This shaft carries the worm wheel of a door operator and drives the door's chain at 43 rpm and up to 52.7 N m. Measured from the wheel's mid-plane, the wheel's hub is 38 mm long, with a 35 mm bore and a 10 x 8 x 36 mm key. Two 6006 bearings (30 x 55 x 13 mm) have their inner faces at 25 mm on either side, and 30 mm lip seals run from 45 to 52 mm. On the right a #25 sprocket sits at 92 mm and the door sprocket at 130 mm, where its chain pulls with 1,720 N. Both have 1 in bores and 1/4 in keys. The left end must take a door sprocket too, on at least 50 mm of shaft. The middle runs in oil, the outer ends in dusty air. We need 2,000 a year.

The chain's overhung pull decides the strength. The weakest section is where the 1 in end begins, 55 mm out: 1,720 N x 75 mm on a 25.38 mm diameter gives 80 MPa in bending, and the torque adds 16 MPa in shear. C45 leaves room for the notch at that corner, so I turn the shaft from C45 bar and grind the seats.

The diameters fall from a 40 mm collar outwards, so everything slides on from an end. The wheel comes from the right onto 34.98 mm, stops against the collar, and is held by a circlip in a 33 mm groove. The bearings press onto 30.01 mm against shoulders at 25 mm, and the same diameter runs on to 55 mm for the seals. The wheel's keyway is closed, 36 mm long and 5 mm deep. The two outer keyways are 6.35 mm wide and run out at the shaft's ends, so that a sprocket can be slid over its key. The ends have 1.5 mm chamfers.

CAD program (OpenSCAD, mm):

```openscad
// Output shaft.

$fn = 96;

WHEEL_HUB_L = 38;
WHEEL_BORE = 35;
WHEEL_KEY = [10, 8, 36, 5];  // DIN 6885: width, height, length, depth in the shaft
OUTPUT_BEARING_X = 25;
// takes a 1 in sprocket with a 1/4 in key
OUTPUT_D = 25.38;
OUTPUT_END = 162;
OUTPUT_KEY = 6.35;
OUTPUT_CHAMFER = 1.5;
KEYSEAT_DEPTH = 3.58;
OUTPUT_STEPS = [  // diameter, start
    [OUTPUT_D, -130],
    [30.01, -55],
    [34.98, -OUTPUT_BEARING_X],
    [40, -22.5],
    [34.98, -WHEEL_HUB_L / 2],
    [30.01, OUTPUT_BEARING_X],
    [OUTPUT_D, 55]
];
OUTPUT_KEYWAYS = [[-140, -70], [75, 172]];
CIRCLIP_35 = [33, 1.5, 3.9, 5.6];
CHAMFER = 0.8;

// The chamfer on a step of diameter d, next to one of diameter other (0 at a shaft end).
function step_chamfer(d, other, ends) = min(other > 0 ? CHAMFER : ends, (d - other) / 4);

// The [radius, z] points along a stepped shaft, with a chamfer on each outer corner.
function shaft_outline(steps, end, ends = CHAMFER) = [
    for (k = [0 : len(steps) - 1])
        let (
            d = steps[k][0],
            start = steps[k][1],
            last = k == len(steps) - 1,
            before = k > 0 ? steps[k - 1][0] : 0,
            after = last ? 0 : steps[k + 1][0],
            stop = last ? end : steps[k + 1][1],
            lead = step_chamfer(d, before, ends),
            tail = step_chamfer(d, after, ends)
        )
        each concat(
            lead > 0 ? [[d / 2 - lead, start], [d / 2, start + lead]] : [[d / 2, start]],
            tail > 0 ? [[d / 2, stop - tail], [d / 2 - tail, stop]] : [[d / 2, stop]]
        )
];

module shaft(steps, end, ends = CHAMFER) {
    rotate_extrude()
        polygon(concat([[0, steps[0][1]]], shaft_outline(steps, end, ends), [[0, end]]));
}

module ring(bore, outside, start, length) {
    translate([0, 0, start])
        linear_extrude(length)
            difference() {
                circle(d = outside);
                circle(d = bore);
            }
}

// A round-ended slot on the +x side of a shaft.
module keyway(d, width, depth, start, stop) {
    translate([d / 2 - depth, 0, 0])
        rotate([90, 0, 90])
            linear_extrude(depth + 1)
                hull()
                    for (z = [start + width / 2, stop - width / 2])
                        translate([0, z])
                            circle(d = width);
}

width = WHEEL_KEY[0];
length = WHEEL_KEY[2];
depth = WHEEL_KEY[3];

difference() {
    shaft(OUTPUT_STEPS, OUTPUT_END, OUTPUT_CHAMFER);
    keyway(WHEEL_BORE, width, depth, -length / 2, length / 2);
    for (span = OUTPUT_KEYWAYS)
        keyway(25.4, OUTPUT_KEY, KEYSEAT_DEPTH, span[0], span[1]);
    ring(CIRCLIP_35[0], 40, WHEEL_HUB_L / 2, CIRCLIP_35[1] + 0.1);
}
```
